Two of these in each waterjet head, 300 a year, turn water at 380 MPa through a right angle where a tube comes out of a rotary joint. With the first tube's axis and the flat face it emerges from as datum, the second tube's axis lies 15.2 mm below that face and its port opens 21 mm from the first axis; both ports are the standard 1/4 inch high-pressure kind with 9/16-18 glands, 11.8 mm deep. The first tube's gland nut ends up in a closed room 20 mm across above that face, where no spanner reaches it. The piece sits in a slot 20.2 mm wide, with an M5 thread 17 mm from the first axis on the side away from the second port and 26 mm of height free; a leak at either joint must show on one given side and never build up pressure behind a gland.

Two crossing ports in a small block suit milling from bar. The steel is 316, cold-worked to 690 MPa yield or more.

The upper gland nut is tightened with the block in a vice, before the two go into the head. The block is 20 mm wide and fits the slot, whose sides take the torque that the rotary joint's friction sends down the first tube. That leaves 2.9 mm of wall beside the port threads. The height is 24.5 mm, with 2.2 mm under the lower port.

Both passages are 2.4 mm. The thinnest wall under pressure is the 2.2 mm between the cross passage and the floor of the upper port. Taken as a thick tube, it yields through at 1.155 × 690 × ln(3.4 / 1.2) = 830 MPa. The corner where the passages meet concentrates stress, so each piece is proof-tested.

A 1.5 mm weep hole opens from each port, just above its floor, to the same side. One M5 screw from below, its head sunk 8.5 mm, holds the block.

The part in build123d (millimetres):

```python
"""Elbow."""

import math
from build123d import *

CLEAR = {3: 3.4, 4: 4.5, 5: 5.5, 6: 6.6, 8: 9}
SINK = {3: 6, 5: 9.5, 6: 11, 8: 15}
UP = (0, 0, 1)
DOWN = (0, 0, -1)
FRONT = (0, -1, 0)
LEFT = (-1, 0, 0)
BOLT_R = 17
PORT_D = 14.29
PORT_CORE = 12.9
PORT_THREAD = 9.6
PORT_DEPTH = 11.8
SEAT_D = 4.3
PASSAGE_D = 2.4
WEEP_D = 1.5
CONE = math.tan(math.radians(30))
ELBOW_W, ELBOW_H, ELBOW_DROP, ELBOW_Y, ELBOW_SINK = 20, 24.5, 15.2, (-24, 21), 8.5


def slab(xs, half, radius=0):
    """A rectangle about the x axis; radius is one number, or one for each end."""
    with BuildSketch() as plan:
        with Locations((sum(xs) / 2, 0)):
            Rectangle(xs[1] - xs[0], 2 * half)
        for x, r in zip(xs, radius if isinstance(radius, tuple) else (radius, radius)):
            if r:
                fillet([v for v in plan.vertices() if abs(v.X - x) < 1e-6], r)
    return plan.sketch


def chamfered(points):
    """The corners of a profile; a third number chamfers that corner."""
    corners = []
    for k, (u, v, *size) in enumerate(points):
        for other in (points[k - 1], points[(k + 1) % len(points)]) if size else ():
            share = size[0] / math.dist((u, v), other[:2])
            corners.append((u + (other[0] - u) * share, v + (other[1] - v) * share))
        corners += [] if size else [(u, v)]
    return corners


def section(points):
    """A profile in the x-z plane, to revolve about z or to extrude along y."""
    with BuildSketch(Plane.XZ) as profile:
        Polygon(*chamfered(points), align=None)
    return profile.sketch


def holes(points, way, d, depth):
    with Locations(*[Plane(origin=p, z_dir=way) for p in points]):
        Cylinder(d / 2, depth, align=(Align.CENTER, Align.CENTER, Align.MIN), mode=Mode.SUBTRACT)


def sunk(points, way, size, sink, depth):
    holes(points, way, SINK[size], sink)
    holes(points, way, CLEAR[size], depth)


def port(point, way, passage):
    """A 1/4 inch high-pressure port (F250C) and the passage behind it."""
    cone = (SEAT_D - PASSAGE_D) / 2 / CONE
    profile = [(0, 0), (PORT_D / 2, 0), (PORT_D / 2, PORT_THREAD), (PORT_CORE / 2, PORT_THREAD), (PORT_CORE / 2, PORT_DEPTH), (SEAT_D / 2, PORT_DEPTH),
               (PASSAGE_D / 2, PORT_DEPTH + cone), (PASSAGE_D / 2, passage), (0, passage)]
    revolve(section(profile).moved(Plane(origin=point, z_dir=way).location), Axis(point, way), mode=Mode.SUBTRACT)


WEEP_IN = PORT_DEPTH - 1  # a weep hole opens into each port just above its floor
CROSS_PASSAGE = ELBOW_Y[1] - 0.3


def elbow_outline():
    return slab((-ELBOW_W / 2, ELBOW_W / 2), (ELBOW_Y[1] - ELBOW_Y[0]) / 2, 1.5).moved(Pos(0, sum(ELBOW_Y) / 2))


with BuildPart() as elbow:
    extrude(elbow_outline(), -ELBOW_H)
    port((0, 0, 0), DOWN, ELBOW_DROP + 1)
    port((0, ELBOW_Y[1], -ELBOW_DROP), FRONT, CROSS_PASSAGE)
    holes([(0, 0, -WEEP_IN), (0, ELBOW_Y[1] - WEEP_IN, -ELBOW_DROP)], LEFT, WEEP_D, ELBOW_W / 2)
    sunk([(0, -BOLT_R, -ELBOW_H)], UP, 5, ELBOW_SINK, ELBOW_H)

result = elbow.part
```
